Bearings too large to hang on a heater's yoke stand between its two posts instead. This part is the floor they stand on, and it covers the core below. Heights are from the base; y runs rearwards from the core's middle plane.

- Post covers: 1.5 mm stainless walls, 176 mm apart, from y = −55 to 53, lower edges at 100 mm.
- The floor's top is at 119 mm.
- A support rib, 166 mm long, runs between the posts below, its top at 117.5 mm. It bears on two flat strips, y = 21.5 to 34 and −21.5 to −34, which can be joined to the floor.
- Behind, at y = 53, lies an insulating panel 3 mm thick. A metal hood comes to y = 57 at 116 mm height. A silicone mat, 2 mm thick, covers the hood's slope and presses on the panel, so that swarf or a sling lying across the gap does not touch the hood. No metal may bridge from this part to the hood.
- Load: 1,470 N from a ring 150 mm wide, standing along the middle line.
- Greasy, with swarf and slings.
- Make 400 a year.

The rib carries the ring's weight, so the floor only has to bridge the 43 mm between the rib's two flats. Joined to them, the sheet acts much like a beam with fixed ends: 1,470 × 43 / 8 / (150 × 1.5² / 6) = 140 N/mm². That is below the yield of 304 stainless, so 1.5 mm will do. It also matches the post covers' walls, to which it is welded.

The shape is a plain channel, lasered and bent twice. It is 176 mm long, to fill the space between the posts, and 108 mm from front to rear. Both edges are folded down 19 mm, to end level with the post covers at 100 mm. The folds stiffen the floor's edges.

There is no hole anywhere. A screw through the rear fold and the panel would put its head within reach of the hood, 4 mm away, and could bridge the gap that has to stay open.

The part in CadQuery (millimetres):

```python
"""Saddle cover. Welded between the post covers. No screw passes through its back, where the hood lies close. Origin: on its top."""

import cadquery as cq

WIDTH = 420
BEND_R = 1.5
SHEET = 1.5
POST_W = 122
POST_FRONT = -55
POST_BACK = 53
SADDLE_H, WINDOW_W = 119, WIDTH - 2 * POST_W
APRON_H = 100

drop = APRON_H - SADDLE_H
depth = POST_BACK - POST_FRONT

inside = (
    cq.Workplane("XY", origin=(0, POST_FRONT + SHEET, drop))
    .box(WINDOW_W, depth - 2 * SHEET, -drop - SHEET, centered=(True, False, False))
    .edges("|X and >Z")
    .fillet(BEND_R)
)

saddle = (
    cq.Workplane("XY", origin=(0, POST_FRONT, drop))
    .box(WINDOW_W, depth, -drop, centered=(True, False, False))
    .edges("|X and >Z")
    .fillet(BEND_R + SHEET)
    .cut(inside)
)

result = saddle
```
